We need one half of the fixed centre of an extending drop-leaf table, 120 a year. Datum: middle of the split edge, underside; y outward.

- **Split edge:** meets its twin or an insert, 24 mm thick, 1,290 wide. 10 mm dowels at x ±170 and ±510, mid-thickness, need 22 mm.
- **Leaf:** hinge pin at y 350, z 5; its cove has radius 12.8 about the pin, its upper edge stops at y 350.5.
- **Hinges:** x ±140 and ±420, 60 wide; flaps 2 thick, 20 inward and 50 outward; barrel 8. Each inward flap has three 4 x 16 screws at y 337, one at the hinge's middle and one 20 to either side.
- **Slides:** fill x ±(277 to 393) to y 306; fixed ends stand 1 mm above the underside.
- **Screws, up to 17 mm in, at x/y:** ±80/285, ±435/110, ±177/185, ±243/185, ±289.5/20, ±380.5/20, ±410/25, ±440/25.
- **Outline:** meets the insert's ends without a kink and runs on round the leaf as an oval.

It carries 750 N between slide bars at x ±375.

The panel is edge-glued walnut, 24 mm thick like its neighbours, with the grain along the hinges. It then bends along the grain between the slide bars: 750 N × 0.75 m / 4 = 141 Nm, about 8 MPa even if only half the 350 mm width helps.

A CNC router cuts both faces. The outer edge gets a 12 mm quarter round centred on the hinge pin, which leaves 0.8 mm to the leaf's cove, and a 7 mm step above it that stops the leaf. Recesses 3 mm deep take the hinge flaps, and deeper slots take the barrels.

Two channels 120 mm wide and 1 mm deep let the slides' fixed ends sit above the underside. The ends are arcs of radius 575 centred on the split line, so they meet the insert square. The rim has a 5 mm nose and a cove, 17 mm wide together.

Pilot holes stop at least 6 mm below the show face. The dowel holes are drilled in a jig.

CAD program (FreeCAD, mm):

```python
"""Top half. Edge-glued boards, grain along the hinges. Origin: middle of the split edge, underside."""

import math

import FreeCAD as App
import Part
from FreeCAD import Vector

TOP_T = 24
TOP_X, TOP_Y, END_R = 645, 610, 575
END_CENTRE = TOP_X - END_R
RIM_W, NOSE_R, COVE_SLOPE = 17, 5, 25
HINGE_Y = 350
PIVOT_Z = 5
RULE_R = 12
HINGE_W, SHORT_FLAP, LONG_FLAP, FLAP_T, FLAP_R = 60, 20, 50, 2, 4
BARREL_D = 8
HINGE_PLAY = 0.2
HINGE_COUNT, HINGE_PITCH = 4, 280
HINGE_XS = [(i - (HINGE_COUNT - 1) / 2) * HINGE_PITCH for i in range(HINGE_COUNT)]
SHORT_HOLES = [(-20, -13), (0, -13), (20, -13)]
FLAP_Z = PIVOT_Z - BARREL_D / 2
RECESS_DEPTH = FLAP_Z + FLAP_T
FLAP_RELIEF = 1  # over the long flap, where it crosses the top's quarter round
BARREL_SLOT = BARREL_D + 1
BARREL_DEPTH = PIVOT_Z + BARREL_SLOT / 2
FRAME_X = 480
FRAME_Y = 330
APRON_T = 22
INNER_X = FRAME_X - APRON_T
INNER_Y = FRAME_Y - APRON_T
LEG_X = 335
BAR_W = 34
MIDDLE_W = 44
BAR_GAP = 1.5
BAR_RELIEF = 1
SLIDE_X = LEG_X
BAR_PITCH = (BAR_W + MIDDLE_W) / 2 + BAR_GAP
BAR_XS = (-SLIDE_X - BAR_PITCH, SLIDE_X - BAR_PITCH)
GROOVE_DEPTH = 10
BAR_SCREW_X = -GROOVE_DEPTH / 2
TOP_SCREW_Y = 20
CHANNEL_W, CHANNEL_L, CHANNEL_R = 120, 318, 8
PIN_XS = (170, 510)
PIN_D = 10
PIN_HOLE_DEPTH = 22
SUPPORT_X = 210
GUIDE_Y = 185
GUIDE_H = 58
GUIDE_SCREW_PITCH = 66
BUTTON_L = 40
BUTTON_T = 18
BUTTON_GAP = 3
RAIL_BUTTON_X = 80
APRON_BUTTON_Y = 110
BUTTON_REACH = BUTTON_L / 2 + BUTTON_GAP
BUTTON_AT = [(-RAIL_BUTTON_X, INNER_Y - BUTTON_REACH), (RAIL_BUTTON_X, INNER_Y - BUTTON_REACH),
             (BUTTON_REACH - INNER_X, APRON_BUTTON_Y), (INNER_X - BUTTON_REACH, APRON_BUTTON_Y)]
CATCH_X = 425
CATCH_Y = 25
CATCH_PLATE = (44, 20, 2)
CATCH_SCREW_PITCH = 30
CATCH_HOLES = [(side * CATCH_SCREW_PITCH / 2, 0) for side in (-1, 1)]
HINGE_SCREW = (4, 16)
SHORT_SCREW = (4, 35)
LONG_SCREW = (5, 75)
PILOT = {3: 2.1, 4: 2.8, 5: 3.5, 10: 7}
GUIDE_SCREW_AT = [(a * SUPPORT_X + b * GUIDE_SCREW_PITCH / 2, GUIDE_Y) for a in (-1, 1) for b in (-1, 1)]
TOP_SCREW_AT = [(side * (x + BAR_SCREW_X), TOP_SCREW_Y) for x in BAR_XS for side in (1, -1)]  # every top half is drilled for both outer and inner slide bars
CATCH_SCREW_AT = [(side * CATCH_X + x, CATCH_Y) for side in (-1, 1) for x, _ in CATCH_HOLES]


def pilot_depth(screw, through):
    """A pilot hole ends 1 beyond the tip of a screw that has passed through so much."""
    return screw[1] - through + 1


def pilots(points, screw, through, z=0):
    return [
        Part.makeCylinder(PILOT[screw[0]] / 2, pilot_depth(screw, through), Vector(x, y, z))
        for x, y in points
    ]


def at_hinges(holes, y=0):
    return [(x + dx, y + dy) for x in HINGE_XS for dx, dy in holes]


def on_arc(centre, radius, angle):
    a = math.radians(angle)
    return (centre[0] + radius * math.cos(a), centre[1] + radius * math.sin(a))


def blocks(points, width, length, height, corner_r=0):
    """Blocks centred on the points, standing on the underside, with rounded upright edges."""
    shapes = []
    for x, y in points:
        block = Part.makeBox(width, length, height, Vector(x - width / 2, y - length / 2, 0))
        if corner_r:
            upright = [e for e in block.Edges if e.Vertexes[0].Z != e.Vertexes[1].Z]
            block = block.makeFillet(corner_r, upright)
        shapes.append(block)
    return shapes


def rim_section(radius):
    """The moulding's section, from the underside round the nose and up the cove."""
    def point(x, z):
        return Vector(END_CENTRE + x, 0, z)

    nose = (radius - NOSE_R, NOSE_R)
    nose_end = 90 - COVE_SLOPE
    nose_start = point(radius - NOSE_R, 0)
    nose_middle = point(*on_arc(nose, NOSE_R, (nose_end - 90) / 2))
    cove_start = point(*on_arc(nose, NOSE_R, nose_end))
    cove_end = point(radius - RIM_W, TOP_T)

    # the cove leaves the nose tangentially, so its centre is on the nose's radius
    outward = Vector(math.cos(math.radians(nose_end)), 0, math.sin(math.radians(nose_end)))
    chord = cove_end - cove_start
    cove_r = chord.Length ** 2 / (2 * chord.dot(outward))
    cove_centre = cove_start + outward * cove_r
    to_middle = (cove_start + cove_end) * 0.5 - cove_centre
    cove_middle = cove_centre + to_middle * (cove_r / to_middle.Length)

    return Part.Face(Part.Wire([
        Part.Arc(nose_start, nose_middle, cove_start).toShape(),
        Part.Arc(cove_start, cove_middle, cove_end).toShape(),
        Part.LineSegment(cove_end, point(0, TOP_T)).toShape(),
        Part.LineSegment(point(0, TOP_T), point(0, 0)).toShape(),
        Part.LineSegment(point(0, 0), nose_start).toShape(),
    ]))


def hinge_recesses(y):
    return blocks(
        at_hinges([(0, (LONG_FLAP - SHORT_FLAP) / 2)], y),
        HINGE_W + 2 * HINGE_PLAY,
        SHORT_FLAP + LONG_FLAP + 2 * HINGE_PLAY,
        RECESS_DEPTH,
        FLAP_R,
    )


def barrel_slot(x, y):
    a, r = HINGE_W / 2, BARREL_SLOT / 2
    outline = Part.Wire([
        Part.LineSegment(Vector(x - a, y - r, 0), Vector(x + a, y - r, 0)).toShape(),
        Part.Arc(Vector(x + a, y - r, 0), Vector(x + a + r, y, 0), Vector(x + a, y + r, 0)).toShape(),
        Part.LineSegment(Vector(x + a, y + r, 0), Vector(x - a, y + r, 0)).toShape(),
        Part.Arc(Vector(x - a, y + r, 0), Vector(x - a - r, y, 0), Vector(x - a, y - r, 0)).toShape(),
    ])
    return Part.Face(outline).extrude(Vector(0, 0, BARREL_DEPTH))


half = (
    rim_section(END_R)
    .revolve(Vector(END_CENTRE, 0, 0), Vector(0, 0, 1), 90)
    .fuse(Part.makeBox(END_CENTRE, END_R, TOP_T))
)
top = half.fuse(half.mirror(Vector(0, 0, 0), Vector(1, 0, 0))).removeSplitter()

ease = (HINGE_Y + RULE_R - PIVOT_Z, PIVOT_Z)
rule = (HINGE_Y, PIVOT_Z)
ease_start = Vector(-TOP_X, ease[0], 0)
rule_start = Vector(-TOP_X, HINGE_Y + RULE_R, PIVOT_Z)
rule_end = Vector(-TOP_X, HINGE_Y, PIVOT_Z + RULE_R)
corners = [
    rule_end,
    Vector(-TOP_X, HINGE_Y, TOP_T),
    Vector(-TOP_X, TOP_Y, TOP_T),
    Vector(-TOP_X, TOP_Y, 0),
    ease_start,
]
rule_joint = Part.Face(Part.Wire(
    [
        Part.Arc(ease_start, Vector(-TOP_X, *on_arc(ease, PIVOT_Z, -45)), rule_start).toShape(),
        Part.Arc(rule_start, Vector(-TOP_X, *on_arc(rule, RULE_R, 45)), rule_end).toShape(),
    ]
    + [Part.LineSegment(a, b).toShape() for a, b in zip(corners, corners[1:])]
)).extrude(Vector(2 * TOP_X, 0, 0))
barrel_slots = [barrel_slot(x, y) for x, y in at_hinges([(0, HINGE_Y)])]
flap_reliefs = blocks(
    at_hinges([(0, HINGE_Y + RULE_R)]),
    HINGE_W + 2 * HINGE_PLAY,
    2 * RULE_R,
    RECESS_DEPTH + FLAP_RELIEF,
)
channels = blocks([(-SLIDE_X, 0), (SLIDE_X, 0)], CHANNEL_W, 2 * CHANNEL_L, BAR_RELIEF, CHANNEL_R)
pin_holes = [
    Part.makeCylinder(PIN_D / 2, PIN_HOLE_DEPTH, Vector(side * x, 0, TOP_T / 2), Vector(0, 1, 0))
    for side in (-1, 1)
    for x in PIN_XS
]

result = (
    top.cut(rule_joint)
    .cut(hinge_recesses(HINGE_Y))
    .cut(barrel_slots)
    .cut(flap_reliefs)
    .cut(channels)
    .cut(pilots(at_hinges(SHORT_HOLES, HINGE_Y), HINGE_SCREW, FLAP_T, RECESS_DEPTH))
    .cut(pilots(GUIDE_SCREW_AT + TOP_SCREW_AT, LONG_SCREW, GUIDE_H))
    .cut(pilots(BUTTON_AT, SHORT_SCREW, BUTTON_T))
    .cut(pilots(CATCH_SCREW_AT, HINGE_SCREW, CATCH_PLATE[2]))
    .cut(pin_holes)
    .removeSplitter()
)
Part.show(result)
```
